Between the two deck plates of a drone, this part backs up one landing leg. The plates are 2.5 mm thick, their inner faces are 76 mm apart, and each has a 13 mm hole on the common axis. An M8 screw comes down through both plates into the leg beneath and draws everything together. Its head is 13 mm across, no wider than the hole, so it sits on a steel washer, 21 mm across and 4 mm thick, that bridges the hole in the upper plate. In the hardest landing the leg pushes up with 675 N, from a skid 165 mm out to the side, so a moment of about 112 N m has to reach both plates. Each aircraft has four legs, which makes 240 a year.

The screw would pull the plates together, so the pillar has to be a solid spacer, 76 mm between its shoulders. It must also carry the leg's moment up to the second plate. Spread over the plates' spacing, 112 N m becomes about 1.4 kN sideways in each.

That force goes through a 12.8 mm pilot at each end, which sits in the plate's hole. The pilot is 2 mm long in a 2.5 mm plate, so the screw clamps the plate and never the pilot's end.

The body is 20 mm in diameter with a 9 mm bore for the screw. If it took the whole moment alone it would bear 112 N m / 753 mm³ = 149 MPa, so I choose 7075-T6. Both ends are alike, so it cannot go in upside down. It is turned from drawn bar, drilled half way from each end because the bore is long, and anodised.

CAD program (OpenSCAD, mm):

```openscad
// Leg pillar.

$fn = 96;

CLEAR_8 = 9;
LEAD_IN = 0.5;
BLOCK_H = 76;
// the leg's screw clamps it between both plates, into which it leads the leg's moment
PILLAR_D = 20;
PILLAR_PILOT = [13, 2];

PILLAR_END = [
    [PILLAR_PILOT[0] / 2 - 0.1 - LEAD_IN, -PILLAR_PILOT[1]],
    [PILLAR_PILOT[0] / 2 - 0.1, LEAD_IN - PILLAR_PILOT[1]],
    [PILLAR_PILOT[0] / 2 - 0.1, 0],
    [PILLAR_D / 2, 0]
];
PILLAR_OUTSIDE = concat(
    PILLAR_END,
    [for (i = [len(PILLAR_END) - 1 : -1 : 0]) [PILLAR_END[i][0], BLOCK_H - PILLAR_END[i][1]]]
);
PILLAR_INSIDE = [
    [CLEAR_8 / 2, -PILLAR_PILOT[1]],
    [CLEAR_8 / 2, BLOCK_H + PILLAR_PILOT[1]]
];

// Revolves the outline between an outer and an inner contour.
module turned(outside, inside) {
    rotate_extrude()
        polygon(concat(outside, [for (i = [len(inside) - 1 : -1 : 0]) inside[i]]));
}

turned(PILLAR_OUTSIDE, PILLAR_INSIDE);
```
